Please design the piece that locks a snap-off knife's blade. It slides across in a pocket, enters a notch to the right and is drawn back by the thumb button. Datum: pocket's middle, channel centre line, pocket floor; mm.

- Notch: in a 0.8 thick steel lip, 1.0 to 1.8 up. Mouth 4.0 right, 3.6 wide, edges rounded 0.4; 1.4 deep, 6° flanks.
- Pocket: 6.0 wide, 2.6 deep, back wall 2.9 left.
- Spring: 2.4 across, axis 1.3 up, between the back wall and you. It needs 5.0 of length when locked.
- Button: a V cam from 2.7 up, apex 5.1 right, 40° slopes, shifting 2.2 each way. Its centre rib, also from 2.7 up, reaches 0.6 right.

The blade loads either flank with 100 N. Dust gets in. We need 500,000 a year.

A small hard piece with one outline and a pin suits pressing and sintering: two levels, no undercuts, then hardening.

The body is 5.8 mm wide and 2.5 mm high, so it slides in the pocket with 0.1 mm to spare on each side and 0.2 mm under the button's rib. The tooth reaches 5.3 mm right, 1.3 mm into the notch. Its flanks slope 6 degrees like the notch's, so they meet flat. After the roundings about 0.67 x 0.8 mm is in contact, so 100 N gives 190 MPa. At 6 degrees ordinary friction keeps the load from pushing the tooth out.

A fork 2.8 mm wide takes the spring and seats it 2.1 mm right, which gives it its 5.0 mm. The prongs are 1.5 mm wide.

A 2 mm pin stands 3.8 mm right and fits the V. The cam draws it back 2.2 x tan 40° = 1.85 mm, which takes the tooth 0.55 mm clear of the lip. Even then the pin stays 0.35 mm short of the button's rib.

The model, in FreeCAD:

```python
"""Pawl."""

from math import radians, tan
import FreeCAD as App
import Part
from FreeCAD import Vector

FLANK = 6
PAWL_X, PAWL_W, PAWL_H, FORK_X, FORK_W = (-0.9, 3.6), 5.8, 2.5, 2.1, 2.8  # the pawl, forked round the spring
TOOTH_X, TOOTH_W, TOOTH_R, PIN_X, PIN_D, PIN_H = 5.3, 3, 0.3, 3.8, 2, 1.6  # its tooth and the pin that follows the cam

back, front = PAWL_X
root = TOOTH_W / 2 + (TOOTH_X - front) * tan(radians(FLANK))
half = [(FORK_X, FORK_W / 2), (back, FORK_W / 2), (back, PAWL_W / 2), (front, PAWL_W / 2), (front, root), (TOOTH_X, TOOTH_W / 2)]

outline = [Vector(x, y, 0) for x, y in [*[(x, -y) for x, y in half], *half[::-1]]]
pawl = Part.Face(Part.makePolygon(outline + outline[:1])).extrude(Vector(0, 0, PAWL_H))
pawl = pawl.makeFillet(TOOTH_R, [e for e in pawl.Edges if e.BoundBox.ZLength > PAWL_H / 2])
pin = Part.makeCylinder(PIN_D / 2, PIN_H, Vector(PIN_X, 0, PAWL_H))

result = pawl.fuse(pin)
Part.show(result)
```
